- Seals the screw cap of a 20 litre spray tank against slopping and rain.
- All diameters are about the neck's axis. The neck's rim has a flat land from 107 to 112 mm.
- A strainer hangs inside the neck. Its rim, 106.6 mm across, lies level with the land and must be held down too.
- The cap's underside is flat from 82 mm out to its 116 mm wall.
- The cap is tightened by hand, in gloves, many times a day.
- Liquid: water-based spray mix, at no more than 0.03 bar.
- Neck and cap are plastic, and neither is perfectly flat.
- 500 a year, plus spares.

The pressure is next to nothing, but both faces are uneven plastic and only a gloved hand presses them together. Solid rubber would need more force to follow them, so I use closed-cell EPDM foam, 3 mm thick, which the cap squeezes to about 2 mm.

It is a plain flat ring, cut with a steel-rule die, which is cheap to make and to replace. The outside is 115.6 mm, 0.2 mm a side inside the cap's wall, so the ring centres itself. The inside is 102 mm: wide enough to cover the neck's land and also press on the strainer's rim. The joint between strainer and neck then lies under the gasket and can't leak past it.

EPDM suits water-based mixes but swells in oil, so it counts as a wearing part.

The model, in build123d:

```python
"""Filler gasket."""

from build123d import *

FILLER_D = 116
FOAM_T = 3


def outline(points, plane=Plane.XY):
    """A polygon; a third number rounds that corner."""
    with BuildSketch() as sketch:
        corners = [Vector(*p[:2]) for p in points]
        if sum(a.cross(b).Z for a, b in zip(corners, corners[1:] + corners[:1])) < 0:
            corners.reverse()
        Polygon(*corners, align=None)
        for x, y, radius in (p for p in points if len(p) > 2):
            fillet(sketch.vertices().sort_by_distance((x, y, 0))[0], radius)
    return plane * sketch.sketch.face()


def turned(profile, mode=Mode.ADD, at=(0, 0)):
    """A profile of (radius, z), revolved about an upright axis."""
    revolve(outline(profile, Plane((*at, 0), x_dir=(1, 0, 0), z_dir=(0, -1, 0))), Axis((*at, 0), (0, 0, 1)), mode=mode)


outer = FILLER_D - 0.4
inner = FILLER_D - 14
t = FOAM_T

with BuildPart() as ring:
    turned([(inner / 2, 0), (outer / 2, 0), (outer / 2, t), (inner / 2, t)])

result = ring.part
```
